This long shaft drives a robot's tool axis from gears at the elbow and runs inside a rotating tube of 17.46 mm bore. Distances are from the wrist centre backward. A bevel gear of 10 mm bore with a 3 x 3 x 8 mm key ends at 22.5 mm, followed by a 0.5 mm shim and a 10 x 19 x 5 mm bearing at 23 to 28 mm, which locates the shaft. A seal for a 14 mm shaft runs at 666 to 669 mm. A wheel of 10 mm bore sits at 671 to 685 mm with a 3 x 3 x 12 mm key and a circlip, and a second such bearing at 688 to 693 mm must let the shaft slide. Gear and wheel are also set in retaining compound, the wheel in a grade that a puller frees. Torque reaches 4.5 N·m, reversing, at up to 2,530 rpm. One per robot makes 400 a year.

Whipping is the main risk for a shaft this slender. A 14.287 mm bar over a 665 mm span has its first critical speed near 3,900 rpm, about 1.5 times the running speed. It also leaves 1.6 mm to the tube all round.

I start from bought shafting that is already hardened, ground and straight. Only the ends are turned, ground and milled. It isn't heated again, because that could bend it.

Both ends step down to 10 mm, where torsion is 16 x 4,500 / (π x 10³) = 23 MPa before the keyway's notch effect. The front bearing's seat is 10.01 mm, a light press against a 12.5 mm collar. The gear, wheel and rear bearing seats are 9.98 mm, so the gears go on by hand and the rear bearing can slide. Retaining compound fills the play under the gear and the wheel, so that the reversing torque doesn't hammer their keys. Tooth load pushes the bevel gear back onto its shim, whichever way the torque acts; without load, only the compound holds it there. A 14 mm land carries the seal and ends in the wheel's shoulder. Two round-ended key seats and one circlip groove complete the 681 mm shaft.

CAD program (OpenSCAD, mm):

```openscad
/* Inner shaft. */

$fn = 96;

FOREARM_LENGTH = 760;  // from the elbow's datum, where CASE_REAR and WHEEL_X start too, to the wrist centre
KEY = [3, 3, 1.8];  // DIN 6885: width, height, depth in the shaft
SHAFT_FIT = 0.01;
SLIDE = 0.02;  // play of a keyed hub that goes on by hand, taken off the shaft
LEAD_IN = 0.5;
CIRCLIP_GROOVE = 9.6;  // DIN 471, for a 10 mm shaft
CIRCLIP_SLOT = 1.1;

CASE_REAR = 72;
WHEEL_WIDTH = 12;
WHEEL_X_5 = 94;
WHEEL_X_6 = 77;
WHEEL_HUB_6 = 2;
SHAFT = 10;
SHAFT_BAR = 14.287;
INNER_SEAL = 14;
WHEEL_SEAT_5_END = FOREARM_LENGTH - WHEEL_X_5;
WHEEL_SEAT_6 = [FOREARM_LENGTH - WHEEL_X_6 - WHEEL_WIDTH, FOREARM_LENGTH - WHEEL_X_6 + WHEEL_HUB_6];
INNER_START = 11.7;
INNER_END = FOREARM_LENGTH - CASE_REAR + 5;
INNER_KEYS = [[13.5, 21.5], [WHEEL_SEAT_6[0] + 1, WHEEL_SEAT_6[1] - 1]];  // start, end

eps = 0.01;

// A shoulder keeps a flat as wide as the tool's nose; a lower step is all chamfer.
function edge_break(step) = step > 0.6 ? min(LEAD_IN, step - 0.45) : step;

module turned_shaft() {
    slide = (SHAFT - SLIDE) / 2;
    fit = (SHAFT + SHAFT_FIT) / 2;
    collar = 12.5 / 2;
    bar = SHAFT_BAR / 2;
    seal = INNER_SEAL / 2;
    bar_end = WHEEL_SEAT_5_END - 4;

    collar_edge = edge_break(collar - fit);
    bar_edge = edge_break(bar - collar);
    seal_edge = edge_break(seal - slide);

    rotate_extrude()
        polygon([
            [0, INNER_START],
            [slide - LEAD_IN, INNER_START],
            [slide, INNER_START + LEAD_IN],
            [slide, 22.5],
            [fit, 22.5 + edge_break(fit - slide)],
            [fit, 28],
            [collar - collar_edge, 28],
            [collar, 28 + collar_edge],
            [collar, 32],
            [bar - bar_edge, 32],
            [bar, 32 + bar_edge],
            [bar, bar_end - edge_break(bar - seal)],
            [seal, bar_end],
            [seal, WHEEL_SEAT_6[0] - seal_edge],
            [seal - seal_edge, WHEEL_SEAT_6[0]],
            [slide, WHEEL_SEAT_6[0]],
            [slide, INNER_END - LEAD_IN],
            [slide - LEAD_IN, INNER_END],
            [0, INNER_END]
        ]);
}

// The circlip lies on the face, against the hub that it holds.
module circlip_groove(face) {
    translate([0, 0, face])
        difference() {
            cylinder(d = SHAFT + 2, h = CIRCLIP_SLOT);
            translate([0, 0, -eps])
                cylinder(d = CIRCLIP_GROOVE, h = CIRCLIP_SLOT + 2 * eps);
        }
}

// The seat of a round-ended key on the shaft's +x side.
module key_seat(start, end) {
    hull()
        for (z = [start + KEY[0] / 2, end - KEY[0] / 2])
            translate([SHAFT / 2 - KEY[2], 0, z])
                rotate([0, 90, 0])
                    cylinder(d = KEY[0], h = KEY[1]);
}

difference() {
    turned_shaft();
    circlip_groove(WHEEL_SEAT_6[1]);
    for (way = INNER_KEYS)
        key_seat(way[0], way[1]);
}
```
